This part carries a robot arm on its upright first axis and joins it to a plate with four M5 threads on a 60 mm square; heights count from the top of the surrounding cover, and the plate's face is at -18 mm. A 57 mm motor module hangs below with its case face at -16 mm, six M3 threads on a 50 mm circle and a 35 mm output, while a 50 × 62 × 6 mm bearing above it, top at +0.5 mm, guides the turning hub, whose 12° wide lug runs at up to 24 mm radius between -11.5 and -6.5 mm and must be stopped 168° either way. The 2.5 mm cover has a 69.5 mm hole and needs support, the arm brings 28 Nm of overturning moment and 55 N of weight, and we need 200 a year for dry rooms.

Module, bearing and stop must share one axis, so I put all three in one block of aluminium 6061-T6, milled from both sides, with the bearing seat bored.

The flange is 76 mm square and 8 mm thick. Taken about its edge, 28 Nm pulls on two screws 68 mm away with about 210 N each, which M5 holds easily. The 68 mm boss carries the bearing in a 61.98 mm seat, whose shoulder touches only the outer ring.

The module centres in a 57.1 mm recess, 2 mm deep, and hangs on a 4 mm web. Its six screws are countersunk, so the hub's lug passes over them. A fixed lug, also 12° wide, stands in the well from 19.5 mm radius outward; the two meet at 180 - 12 = 168°. A ledge of 73 mm diameter at -2.5 mm carries the cover.

The model, in CadQuery:

```python
"""Arm base."""

import math
import cadquery as cq

RANGES = ((-165, 165), (0, 210), (0, 180), (-90, 90), (-90, 90), (-120, 120))  # the controller also keeps the arms off beam, torso and each other
CLEARANCE = {2: 2.4, 2.5: 2.9, 3: 3.4, 4: 4.5, 5: 5.5, 6: 6.6}
LEAD_IN = 0.4
BIG_D = 57
CASE_PCD = 50
BOSS_HOLE = 36
SLEW = (50, 62, 6)  # bearing 6710
SLEW_SEAT = 61.98  # 62 N7
OVERRUN = 3  # J1 to J3 meet milled lugs so many degrees beyond their ranges
WEB = 4
BASE_SQUARE, BASE_BOLTS, BASE_BOSS_D, BASE_Z = 76, 60, 68, (-18, -10, 0.5)
J1_FACE = -16
J1_LUG_Z = (-11.5, -7)
SHELL_WALL = 2.5


def polar(r, angle):
    return r * math.cos(math.radians(angle)), r * math.sin(math.radians(angle))


def at_z(z):
    return cq.Workplane("XY", origin=(0, 0, z))


def bearing_seat(z, d, depth, relief_d, relief):
    """A bore with its lead-in, and a shoulder for the outer ring only."""
    r = d / 2
    return (
        cq.Workplane("XZ", origin=(0, 0, z))
        .polyline([(0, 0), (r + LEAD_IN, 0), (r, -LEAD_IN), (r, -depth), (relief_d / 2, -depth), (relief_d / 2, -depth - relief), (0, -depth - relief)])
        .close()
        .revolve(360, (0, 0), (0, 1))
    )


def j1_lug(r0, r1, z0, z1):
    """The turning hub and this base each have one; the two share what J1's range and its overrun at both ends leave of a full turn."""
    half = (180 - RANGES[0][1] - OVERRUN) / 2
    return (
        at_z(z0)
        .polyline([polar(r0, -half), polar(r1, -half), polar(r1, half), polar(r0, half)])
        .close()
        .extrude(z1 - z0)
    )


def base_well(z0, z1):
    r = SLEW[1] / 2 - 2
    lug = j1_lug(19.5, r + 2, z0, z1).rotate((0, 0, 0), (0, 0, 1), 180)
    return at_z(z0).circle(r).extrude(z1 - z0).cut(lug).edges("|Z").edges("<X").fillet(2.2)


under, flange, top = BASE_Z
result = (
    at_z(under)
    .rect(BASE_SQUARE, BASE_SQUARE)
    .extrude(flange - under)
    .edges("|Z")
    .fillet(8)
    # the beam cover lies on this ledge
    .copyWorkplane(at_z(flange))
    .circle((BASE_BOSS_D + 5) / 2)
    .extrude(-SHELL_WALL - flange)
    .copyWorkplane(at_z(flange))
    .circle(BASE_BOSS_D / 2)
    .extrude(top - flange)
    .cut(bearing_seat(top, SLEW_SEAT, SLEW[2], SLEW[1] - 3, top - SLEW[2] - J1_LUG_Z[1]))
    .cut(base_well(J1_FACE + WEB, J1_LUG_Z[1]))
    .cut(at_z(under).circle((BIG_D + 0.1) / 2).extrude(J1_FACE - under))
    .cut(at_z(under).circle(BOSS_HOLE / 2).extrude(top - under))
    .copyWorkplane(at_z(J1_FACE + WEB))
    .polarArray(CASE_PCD / 2, 30, 360, 6)
    .cskHole(CLEARANCE[3], 2 * 1.12 * 3, 90, WEB)
    .copyWorkplane(at_z(flange))
    .rarray(BASE_BOLTS, BASE_BOLTS, 2, 2)
    .hole(CLEARANCE[5], flange - under)
)
```
